A gas spring pushes a track roller against a cam inside an arm-support lever. This part joins the spring to the roller's pin.

Datum: the roller's axis, with the spring straight below it. The roller is 19 mm across and 6 mm wide, on a 6 mm hardened pin. The pin is held in a rocker whose slot is 14.6 mm wide; the part must fit in that slot and swing on the pin. Flanged polymer bushes are available: 6 mm inside, 8 mm outside, 4 mm long including a 1 mm flange.

The spring's tube is 15 mm across, with its shoulder 20 mm below the datum and an M5 stud 5 mm long above it. It must come off by hand when replaced. It pushes with up to 530 N when warm. 1,600 a year, outdoors.

The push must reach the pin evenly on both sides of the roller, so the part is a fork that straddles it.

The slot is 8.2 mm wide: the roller, two bush flanges and 0.1 mm of play at each. With a 3 mm cheek on each side the fork is 14.2 mm wide, which leaves 0.2 mm a side in the rocker. The slot's floor is 11 mm below the axis and clears the roller by 1.5 mm.

Each cheek is 13 mm across with an 8 mm bore. Even if the section left beside the bores, 2 × 5 × 3 = 30 mm², took all 530 N, it would see only 18 MPa. The bushes carry 530 / (2 × 6 × 3) = 15 MPa.

The foot is 9 mm thick and tapped M5 right through, so the spring screws in by hand until its shoulder seats.

7075-T6 is light and strong for such thin cheeks. It is milled in three set-ups.

The part in OpenSCAD (millimetres):

```openscad
// Spring fork. The origin is on the roller's pin. The gas spring is screwed into its foot by hand.

$fn = 96;
eps = 0.01;

FLANGE = 1;
END_PLAY = 0.1;
SMALL_BUSH_D = 8;
GAS_STUD_D = 5;
FORK_L = 20;
FORK_R = 6.5;
FORK_THROAT = 11;
FORK_BUSH_L = 4;
ROLLER_W = 6;
FORK_GAP = ROLLER_W + 2 * (FLANGE + END_PLAY);
FORK_W = FORK_GAP + 2 * (FORK_BUSH_L - FLANGE);

module fork_side() {
    hull() {
        circle(r = FORK_R);
        translate([-FORK_R, -FORK_L])
            square([2 * FORK_R, FORK_L]);
    }
}

difference() {
    rotate([90, 0, 90])
        linear_extrude(height = FORK_W, center = true)
            difference() {
                fork_side();
                circle(d = SMALL_BUSH_D);
            }
    translate([-FORK_GAP / 2, -FORK_L / 2, -FORK_THROAT])
        cube([FORK_GAP, FORK_L, FORK_L]);
    translate([0, 0, -FORK_L - eps])
        cylinder(d = GAS_STUD_D, h = FORK_L - FORK_THROAT + 2 * eps);
}
```
